A cable tray rides beside a robot's base, and loose cable loops lie in it. At one end they could slide out and drag along the track. Close that end. Datum: the inner face of the tray's outer lip, and the top of its floor. The tray is 4.76 mm steel sheet. The lip stands 60 mm high and meets the floor in a bend of 5 mm inner radius. The floor runs on inward for about 370 mm. A plug on the robot's base, with its cable, needs everything free beyond 288 mm from the lip. The only load is cables leaning on it as the carriage starts and stops. The tray is painted afterwards. We build 300 a year.

Cables leaning on a low wall ask for little, so a flat piece welded to the tray's floor is enough. A flap folded up from the tray itself would need a relief cut at the lip and a bend across the others. A separate piece of 3.04 mm S235, laser-cut, is simpler, and the same steel welds to the tray without trouble.

It is 60 mm high, level with the lip, and 276 mm long. It starts 6.6 mm from the lip's inner face, so its lower corner clears the 5 mm bend and the edge sits flat on the floor for the weld. It ends at 283 mm, short of the room that the plug needs. The corners are rounded by 2 mm, which takes the sharp point off where cables touch. It has no holes.

The part in build123d (millimetres):

```python
"""Tray end, drawn flat. x runs inward from the lip, whose inner face is at x = -752.6; y is the height above the top of the tray's floor."""

import math
from collections import namedtuple
from functools import cache
from build123d import *

PITCH = {3: 0.5, 4: 0.7, 5: 0.8, 6: 1, 8: 1.25, 10: 1.5, 12: 1.75, 16: 2, 20: 2.5}
TAP_DRILL = {3: 2.5, 4: 3.3, 5: 4.2, 6: 5, 8: 6.8, 10: 8.5, 12: 10.2, 16: 14, 20: 17.5}
SHEET = 3.04


def pilot_hole(cut):
    """Diameter and full depth of the drilled hole under a feature."""
    if cut.kind == "tap":
        return TAP_DRILL[cut.d], cut.depth + 2 * PITCH[cut.d]
    if cut.kind == "ream":
        return cut.d - (0.5 if cut.d > 13 else 0.2), cut.depth + 1
    return cut.d, cut.depth


def drill_point(d):
    return d / 2 / math.tan(math.radians(59))


LEAD_IN = 0.8


@cache
def cutter(cut):
    """The room that a feature takes, about its own place."""
    with BuildPart() as room:
        if cut.kind in ("flat", "slot"):
            with BuildSketch(Plane.XY.offset(-cut.depth)):
                if cut.kind == "flat":
                    RectangleRounded(*cut.d, 8)
                else:
                    SlotOverall(*cut.d)
            extrude(amount=cut.depth + cut.above)
        elif cut.kind == "groove":
            revolve(half_section(Turned(*(steps(-cut.depth - cut.above, (d, cut.above)) for d in (cut.cored, cut.d)))), Axis.Z)
        else:
            side = [(cut.d, cut.above), (cut.d, -cut.depth)]
            if cut.fit:
                side[:1] = [(cut.d + 2 * LEAD_IN, 0), (cut.d, -LEAD_IN)]
            tip = cut.depth
            if cut.kind in ("drill", "tap", "ream"):
                d, depth = pilot_hole(cut)
                side += [(d, -cut.depth), (d, -depth)] if d != cut.d else []
                tip = depth + drill_point(d)
            revolve(half_section([(0, cut.above), *side, (0, -tip)]), Axis.Z)
    return room.part.solid()


def machine(cuts):
    """Cuts the features out of the part that is being built."""
    batches = [[cut] for cut in cuts if cut.kind in ("flat", "bore", "groove")]
    batches += [[cut for cut in cuts if cut.kind in kinds] for kinds in (("spot", "slot"), ("drill", "tap", "ream"))]
    for batch in filter(None, batches):
        add([cutter(cut._replace(places=None)).moved(place) for cut in batch for place in cut.places], mode=Mode.SUBTRACT)


Turned = namedtuple("Turned", "outside inside")


def steps(z, *lands):
    """The corners (diameter, z) of a stepped shaft or bore: each land is (d, length), or (d, length, end d) for a cone."""
    line = []
    for d, length, *end in lands:
        line += [p for p in ((d, z), (end[0] if end else d, z + length)) if p not in line[-1:]]
        z += length
    return line


def half_section(shape):
    """What is revolved about Z: a Turned, or corners (diameter, z)."""
    loop = shape.outside + shape.inside[::-1] if isinstance(shape, Turned) else shape
    with BuildSketch(Plane.XZ) as half:
        with BuildLine():
            Polyline([(d / 2, z) for d, z in loop], close=True)
        make_face()
    return half.sketch


def rounded_polygon(points, radius):
    with BuildSketch() as shape:
        with BuildLine():
            Polyline(points, close=True)
        make_face()
        fillet(shape.vertices(), radius)
    return shape.sketch


def rounded_box(x0, x1, y0, y1, radius):
    return rounded_polygon([(x0, y0), (x1, y0), (x1, y1), (x0, y1)], radius)


TRAY_LIP = 60
shape = rounded_box(-746, -470, 0, TRAY_LIP, 2)
thickness = SHEET
holes = ()
cuts = ()

with BuildPart() as piece:
    with BuildSketch():
        add(shape)
        for points, d in holes:
            with Locations(*points):
                Circle(d / 2, mode=Mode.SUBTRACT)
    extrude(amount=thickness)
    if cuts:
        machine(cuts)

result = piece.part
```
